- Carries a fan, a handle and a rear plug in a switch bay 41.8 mm wide and 42.0 mm high.
- Datum: bay centreline, bay floor, outer face.
- Fan: 40 x 40 x 56, starting 12 behind the face, axis 20.8 up, four 3.4 holes on a square of 32. Two grooves under its rear 28 mm, at 9 either side, are 6 wide and 1.35 deep with 45° sides. Its leads leave at the rear on the right, from 8.5 up.
- Handle: two feet tapped M2.5, 33 apart, 11.8 up, screwed from behind.
- Captive screw: its 4.2 stub, 24.3 left and 20.8 up, is flared to 5.
- Plug holder: M2.5 screw 75.5 behind the face; two 2 mm pegs 82.3 behind, 9 either side.
- On top: a flat for a 24 x 5 contact strip.
- Load: 40 N between handle and plug, 6.9 up.
- Air enters through the face; a 5 mm ball must not.
- Dry indoor air. 60,000 a year.

One piece of 0.76 mm DC01 steel does all this, stamped in a progressive die and zinc plated, so the top conducts. Face, top and floor are one strip. The side walls bend back from the face and end in lips with lugs for the fan screws. Drawn collars give those screws 1.66 mm of thread, where the bare sheet would give 0.76.

Hexagons 4.3 across flats at a pitch of 5.1 keep the ball out and leave 71% open. The screw's tab is cut from the left wall and left flat.

Behind the fan the floor runs on as a tongue 24.8 wide. The 40 N acts 6.5 above the sheet's middle, which on flat sheet gives 260 / 2.39 = 109 MPa, close to soft steel's yield. Two beads 1.2 high, which fit the fan's grooves, stiffen it. Notches in the lips let a driver reach the handle's screws.

The part in CadQuery (millimetres):

```python
"""Tray."""

import cadquery as cq
from math import cos, radians, tan

M3 = 3
M2_5 = 2.5
FAN = 40
INLET_LENGTH, OUTLET_LENGTH = 23, 33
HOLE_PITCH = 32
T, BEND_R, RELIEF = 0.76, 0.4, 0.8
BEND = BEND_R + T
WIDTH, HEIGHT, BOX, FLOOR_W, LIP = 41, 41.3, 12, 40.5, 2
AXIS_Z = T + FAN / 2
JOINT_Y = BOX + INLET_LENGTH
FAN_END = JOINT_Y + OUTLET_LENGTH
FAN_PLAY = 0.3  # the fan drops in freely; the lower screws then draw the two ears home
UPSTAND_Y = FAN_END + FAN_PLAY
FRONT_BEND_H, REAR_BEND_H = 36, 34
FOLD_Y0, FOLD_Y1 = 2, 10
FOLD_L, FOLD_GAP, FOLD_HOLE = 6, 0.05, 2.2
PEG_X, PEG_Y, PEG_D, PEG_H = 16.8, 6, 2, 0.45
LUG_X, LUG_Z0, LUG_Z1, LUG_Z2 = 12.4, 12, 14.3, 19
LIP_X, LIP_END, DRIVER_WAY = 12, 1.25, 6  # the lips are cut back over the lugs and behind the handle's screws
COLLAR_H = {M3: 0.9, M2_5: 0.8}  # drawn and tapped in the die
UPSTAND_HOLE, HANDLE_HOLE = 3.6, 2.9
TAB_X, TAB_H, TAB_R, NOTCH_H, NOTCH_Y = -28, 10, 0.8, 12.6, 9.8
EAR_H, UPSTAND_R = {-1: 9, 1: 7.8}, 1.5  # the right ear ends below the leads
UPSTAND_X, TONGUE_END = 13.2, 85
BEAD_X = 9
BEAD_Y = 60.5
BEAD_L = 36
BEAD_W = 3
BEAD_H = 1.2
BEAD_R = 1
DOWELS = [(-9, 82.3), (9, 82.3)]
DOWEL_HOLE = 2.2
HEX_PITCH, HEX_AF, HEX_R = 5.1, 4.3, 0.4
GRILLE_W, GRILLE_H = 37, 35.7
HANDLE_SPAN = 33
HANDLE_Z = 11.8
SCREW_X = -24.3
TAB_HOLE, FLARE_D = 4.2, 5
BOSS_Y = 75.5


def front(y=0):
    """The grille's outer face, or a plane that far behind it, about the fan's axis."""
    return cq.Workplane("XZ", origin=(0, y, AXIS_Z))


def sheet(*points):
    """Section of the tray's sheet along a middle line, with its square bends, all to the left."""
    path = [cq.Vector(*p) for p in points]
    runs = [(b - a).normalized() * (T / 2) for a, b in zip(path, path[1:])]
    sides = [cq.Vector(-r.y, r.x) for r in runs]
    shifts = [sides[0], *(a + b for a, b in zip(sides, sides[1:])), sides[-1]]
    inner = [p + s for p, s in zip(path, shifts)]
    outer = [p - s for p, s in zip(path, shifts)]
    outline = cq.Wire.assembleEdges(
        [
            *cq.Wire.makePolygon(inner).fillet(BEND_R).Edges(),
            cq.Edge.makeLine(inner[-1], outer[-1]),
            *cq.Wire.makePolygon(outer).fillet(BEND).Edges(),
            cq.Edge.makeLine(outer[0], inner[0]),
        ]
    )
    return cq.Sketch().face(outline)


def beads(top):
    """The shape of the tray's two beads: a flat top at that level, and walls at 45 degrees."""
    sections = [
        cq.Sketch()
        .rect(BEAD_W + 2 * down, BEAD_L + 2 * down)
        .vertices()
        .fillet(BEAD_R + down)
        .moved(cq.Location(cq.Vector(0, 0, -down)))
        for down in (0, BEAD_H)
    ]
    bead = cq.Workplane("XY", origin=(BEAD_X, BEAD_Y, top)).placeSketch(*sections).loft(ruled=True)
    return bead.mirror("YZ", union=True)


def grille_cells():
    """The honeycomb, cut back at its border, beside the screw tab and round the handle's feet."""
    step = HEX_PITCH * cos(radians(30))
    centres = [
        (i * step, j * HEX_PITCH / 2)
        for i in range(-4, 5)
        for j in range(-7, 8)
        if (i + j) % 2 and (abs(i) < 4 or j > -3)
    ]
    cells = (
        front()
        .pushPoints(centres)
        .polygon(6, HEX_AF / cos(radians(30)))
        .extrude(-T)
        .intersect(front().rect(GRILLE_W, GRILLE_H).extrude(-T))
        .cut(
            front()
            .pushPoints([(-4 * step, HEX_PITCH), (-4 * step, -HEX_PITCH)])
            .rect(HEX_PITCH, HEX_PITCH)
            .extrude(-T)
        )
    )
    base, height = HEX_PITCH * 1.1 / 2, HEX_PITCH / 2
    top = base - height * tan(radians(30))
    for side in (-1, 1):
        cells = cells.cut(
            front()
            .transformed(rotate=(0, 0, -side * 60), offset=(side * 3 * step, -2 * HEX_PITCH, 0))
            .polyline([(-base, 0), (base, 0), (top, height), (-top, height)])
            .close()
            .extrude(-T)
        )
    return cells.edges("|Y").fillet(HEX_R)


def side_wall():
    """The tray's right wall, bent back from the face; its folds tuck under the top and over the floor."""
    wall, low = half - mid, T + FOLD_GAP + mid
    side = (
        cq.Workplane("XY", origin=(0, 0, AXIS_Z - FRONT_BEND_H / 2))
        .placeSketch(sheet((half - LIP, mid), (wall, mid), (wall, FOLD_Y0)))
        .extrude(FRONT_BEND_H)
    )
    folds = (
        cq.Workplane("XZ", origin=(0, FOLD_Y0, 0))
        .placeSketch(sheet((half - FOLD_L, low), (wall, low), (wall, HEIGHT - low), (half - FOLD_L, HEIGHT - low)))
        .extrude(FOLD_Y0 - FOLD_Y1)
    )
    peg_hole = (
        cq.Workplane("XY", origin=(PEG_X, PEG_Y, HEIGHT - low - T)).circle(FOLD_HOLE / 2).extrude(2 * T)
    )
    side = side.union(folds).cut(peg_hole)

    # return lip with two lugs for the fan's screws, and a way past it for the handle's screw
    lip = (
        cq.Workplane("XY", origin=(0, 0, AXIS_Z - REAR_BEND_H / 2))
        .placeSketch(sheet((wall, FOLD_Y1), (wall, BOX - mid), (half - LIP, BOX - mid)))
        .extrude(REAR_BEND_H)
    )
    way = cq.Workplane("XY", origin=(half - LIP_END - LIP / 2, BOX, AXIS_Z - LUG_Z0)).box(
        LIP, 2 * BEND, DRIVER_WAY, centered=(True, True, False)
    )
    lugs = (
        front(BOX)
        .polyline(
            [
                (half - LIP, LUG_Z0),
                (half - LIP, REAR_BEND_H / 2),
                (half - BEND, REAR_BEND_H / 2),
                (half - BEND, LUG_Z2),
                (LUG_X, LUG_Z2),
                (LUG_X, LUG_Z1),
                (LUG_X + LUG_Z1 - LUG_Z0, LUG_Z0),
            ]
        )
        .close()
        .extrude(T)
        .mirror("XY", (0, 0, AXIS_Z), union=True)
    )
    side = side.union(lip).cut(way).union(lugs)

    screws = [(HOLE_PITCH / 2, -HOLE_PITCH / 2), (HOLE_PITCH / 2, HOLE_PITCH / 2)]
    collars = front(BOX - T).pushPoints(screws).circle((M3 + T) / 2).extrude(COLLAR_H[M3])
    threads = front(BOX).pushPoints(screws).circle(M3 / 2).extrude(T + COLLAR_H[M3])
    return side.union(collars).cut(threads)


half, mid = WIDTH / 2, T / 2
side = side_wall()

# top lip, top, face, floor and rear upstand
tray = (
    cq.Workplane("YZ", origin=(-FLOOR_W / 2, 0, 0))
    .placeSketch(
        sheet(
            (BOX - mid, HEIGHT - LIP),
            (BOX - mid, HEIGHT - mid),
            (mid, HEIGHT - mid),
            (mid, mid),
            (UPSTAND_Y + mid, mid),
            (UPSTAND_Y + mid, EAR_H[-1]),
        )
    )
    .extrude(FLOOR_W)
)
tray = tray.cut(
    cq.Workplane("XY", origin=(0, 0, AXIS_Z - FRONT_BEND_H / 2 - RELIEF))
    .pushPoints([(-half, 0), (half, 0)])
    .box(2 * BEND, 2 * BOX, HEIGHT, centered=(True, True, False))
)
tray = tray.cut(
    cq.Workplane("XY", origin=(0, BOX, HEIGHT - LIP_END - LIP))
    .pushPoints([(-half, 0), (half, 0)])
    .box(WIDTH - 2 * LIP_X, 2 * BEND, LIP, centered=(True, True, False))
)

# the floor runs on between the upstand's two ears and carries the holder
tongue = cq.Workplane("XY", origin=(0, UPSTAND_Y - BEND_R - RELIEF, 0))
tray = tray.cut(tongue.box(2 * UPSTAND_X, EAR_H[-1], EAR_H[-1], centered=(True, False, False), combine=False))
tray = tray.union(
    tongue.box(
        2 * (UPSTAND_X - RELIEF),
        TONGUE_END - UPSTAND_Y + BEND_R + RELIEF,
        T,
        centered=(True, False, False),
        combine=False,
    )
)
tray = tray.cut(cq.Workplane("XY", origin=(0, UPSTAND_Y, EAR_H[1])).box(WIDTH, T, EAR_H[-1], centered=False))
tray = (
    tray.edges("|Y")
    .filter(lambda e: EAR_H[1] - 0.1 < e.Center().z < EAR_H[-1] + 0.1)
    .fillet(UPSTAND_R)
)
tray = tray.edges("|Z").edges(">Y").fillet(UPSTAND_R)
tray = tray.cut(
    front(UPSTAND_Y + 2 * T)
    .pushPoints([(-HOLE_PITCH / 2, -HOLE_PITCH / 2), (HOLE_PITCH / 2, -HOLE_PITCH / 2)])
    .circle(UPSTAND_HOLE / 2)
    .extrude(3 * T)
)
tray = tray.union(beads(T + BEAD_H)).cut(beads(BEAD_H))
tray = tray.union(
    cq.Workplane("XY", origin=(0, BOSS_Y, T)).circle((M2_5 + T) / 2).extrude(COLLAR_H[M2_5])
)
tray = tray.cut(cq.Workplane("XY", origin=(0, BOSS_Y, 0)).circle(M2_5 / 2).extrude(T + COLLAR_H[M2_5]))
tray = tray.cut(cq.Workplane("XY").pushPoints(DOWELS).circle(DOWEL_HOLE / 2).extrude(T))
tray = tray.union(side).union(side.mirror("YZ"))

# half-sheared pegs in the top keep the walls from spreading; the fan's screws tie them too
pegs = (
    cq.Workplane("XY", origin=(0, PEG_Y, HEIGHT - PEG_H))
    .pushPoints([(-PEG_X, 0), (PEG_X, 0)])
    .circle(PEG_D / 2)
    .extrude(PEG_H)
)
tray = tray.cut(pegs).union(pegs.translate((0, 0, -T)))

# screw tab, cut out of the left wall and left flat
tray = tray.cut(front().center(-half, 0).rect(2 * BEND, NOTCH_H).extrude(-NOTCH_Y))
# a slit behind the tab lets the wall's halves be bent past it
tray = tray.cut(cq.Workplane("XY", origin=(-half, BOX, AXIS_Z)).box(2 * LIP, BOX, RELIEF))
tab = (
    front()
    .center((BEND - half + TAB_X) / 2, 0)
    .rect(BEND - half - TAB_X, TAB_H)
    .extrude(-T)
    .edges("|Y and <X")
    .fillet(TAB_R)
)
tray = (
    tray.union(tab)
    .copyWorkplane(cq.Workplane("ZX", origin=(SCREW_X, T, AXIS_Z)))
    .cskHole(TAB_HOLE, FLARE_D, 90)
)

# honeycomb, and holes for the handle's screws
tray = tray.cut(grille_cells())
tray = tray.cut(
    front()
    .pushPoints([(-HANDLE_SPAN / 2, HANDLE_Z - AXIS_Z), (HANDLE_SPAN / 2, HANDLE_Z - AXIS_Z)])
    .circle(HANDLE_HOLE / 2)
    .extrude(-T)
)

result = tray
```
